An upright plate carries an ioniser with a nozzle that operators bend by hand. It needs a foot that holds it on the machine's deck.

Origin: middle of the upright's front face, on the deck; x right, y rearward. The upright is 40 mm wide and 10 thick, with two M4 threads in its lower end at x ±12, y 5. The deck has M4 threads at (-12, 62), (30, 62) and (30, 14); they must be reached from above with the upright in place. A post begins at x -30.

Bending the nozzle pulls forward with up to 20 N, about 157 mm above the deck. The foot must lie flat and not rock. We need 12 a year, and they are wiped down daily.

The pull tips the upright forward: 20 N x 157 mm = 3.1 N·m. The deck's threads lie behind the upright, which suits this, as the foot then works as a lever held down at the rear. Its front edge stands 10 mm ahead of the upright, so the rear screws have 72 mm of leverage and see about 20 N each.

The foot is a plate of 64 x 84 mm, from x -23 to 41 and y -10 to 74. It takes in all three threads and stays 7 mm from the post. The three 4.5 mm holes are clear of the upright, so a key goes straight down.

The upright is screwed on from below before mounting. Its two heads are sunk 4.4 mm, so the foot lies flat. At 8 mm thick, 3.6 mm remains under them. Milled from 6061-T6 plate with 3 mm corners, it is anodised for wiping.

CAD program (FreeCAD, mm):

```python
"""Ioniser foot."""

import FreeCAD as App
import Part
from FreeCAD import Vector

X = Vector(1, 0, 0)
Z = Vector(0, 0, 1)
SIDES = (-1, 1)
CLEAR = {2.5: 2.9, 3: 3.4, 4: 4.5, 5: 5.5, 6: 6.6, 8: 9.0}
COUNTERBORE = {3: (6, 3.2), 4: (7.5, 4.4), 5: (9.5, 5.4), 6: (11, 6.4)}
STAND = (40, 10, 165)
STAND_PITCH = 24
STAND_FOOT, STAND_FOOT_AT, STAND_FOOT_SCREWS = (64, 84, 8), (9, 32), [(-12, 62), (30, 62), (30, 14)]


def level(points, z):
    return [Vector(p[0], p[1], z) for p in points]


def drill(shape, points, way, d, depth):
    """Holes in a face that looks along way."""
    return shape.cut([Part.makeCylinder(d / 2, depth, p, -way) for p in points])


def counterbore(shape, points, way, m, depth):
    shape = drill(shape, points, way, CLEAR[m], depth)
    return drill(shape, points, way, COUNTERBORE[m][0], COUNTERBORE[m][1])


def pair(at, pitch, way):
    return [Vector(*at) + way * (side * pitch / 2) for side in SIDES]


length, width, thickness = STAND_FOOT
corner = Vector(STAND_FOOT_AT[0] - length / 2, STAND_FOOT_AT[1] - width / 2, 0)
part = Part.makeBox(length, width, thickness, corner)
upright = [e for e in part.Edges if e.BoundBox.ZLength > thickness / 2]
part = part.makeFillet(3, upright)
part = counterbore(part, pair((0, STAND[1] / 2, 0), STAND_PITCH, X), -Z, 4, thickness)
part = drill(part, level(STAND_FOOT_SCREWS, 0), -Z, CLEAR[4], thickness)

result = part.removeSplitter()
Part.show(result)
```
